- Front bearing of the worm that drives a thumb; ten a year.
- The worm's hardened journal is 3 mm in diameter. Behind it stands a shoulder 5.2 mm across, which ends 0.6 mm before the face of an aluminium block. The journal reaches 1.8 mm past that face.
- From that face the block has a 6 mm hole, 2 mm deep. The gearmotor's nose is screwed in from the other side and must stay untouched.
- In a full pinch, at rest, the worm pushes toward the block with 455 N and sideways with about 220 N. It turns only under much smaller loads.
- The wheel's teeth pass close by: keep within 4.5 mm of the worm's axis.
- Grease at assembly only.

The worm's shoulder is smaller than the block's 6 mm hole, so it can't rest on the block itself, and with a plain sleeve only the press fit would hold the thrust. So the bush has a flange, which rests on the block's face. At 455 N the shoulder presses on a ring from 3.03 to 5.2 mm, 14 mm², which makes 32 MPa. The flange is 7.6 mm across and passes the load to the block over 17 mm², at 27 MPa. It is 0.6 mm thick, to fill the gap before the block.

The sleeve behind it is 1.8 mm long, 0.2 mm short of the hole's depth, so the flange seats first and the motor's nose stays untouched. With the flange, the bore is 2.4 mm long: sideways, 220 N / (3 × 2.4 mm²) = 31 MPa, which bronze bears at rest.

The bush is turned from phosphor bronze in one setting, so that bore and flange are square to each other. Its outside is 6.02 mm for a press fit, with a 0.3 mm lead-in, and the bore is 3.03 mm.

CAD program (CadQuery, mm):

```python
"""Thrust bush. Its flange passes the worm's 455 N on to the face of the motor's block"""

import cadquery as cq

AXLE_D = 3
RUNNING = 0.03
LEAD_IN = 0.3
BUSH_PRESS = 0.02
WORM_JOURNAL = 2
THRUST_BUSH_SEAT, THRUST_BUSH_FLANGE = 6, (7.6, 0.6)


def turned(*profile):
    """A body of revolution about Z from points (diameter, z)."""
    points = [(d / 2, z) for d, z in profile]
    return cq.Workplane("XZ").polyline(points).close().revolve(360, (0, 0), (0, 1))


BUSH_BORE = AXLE_D + RUNNING


def thrust_bush_profile():
    d, (flange, high), end = THRUST_BUSH_SEAT + BUSH_PRESS, THRUST_BUSH_FLANGE, WORM_JOURNAL - 0.2
    return (d - 2 * LEAD_IN, end), (d, end - LEAD_IN), (d, 0), (flange, 0), (flange, -high)


profile = thrust_bush_profile()
result = turned((BUSH_BORE, profile[0][1]), *profile, (BUSH_BORE, profile[-1][1]))
```
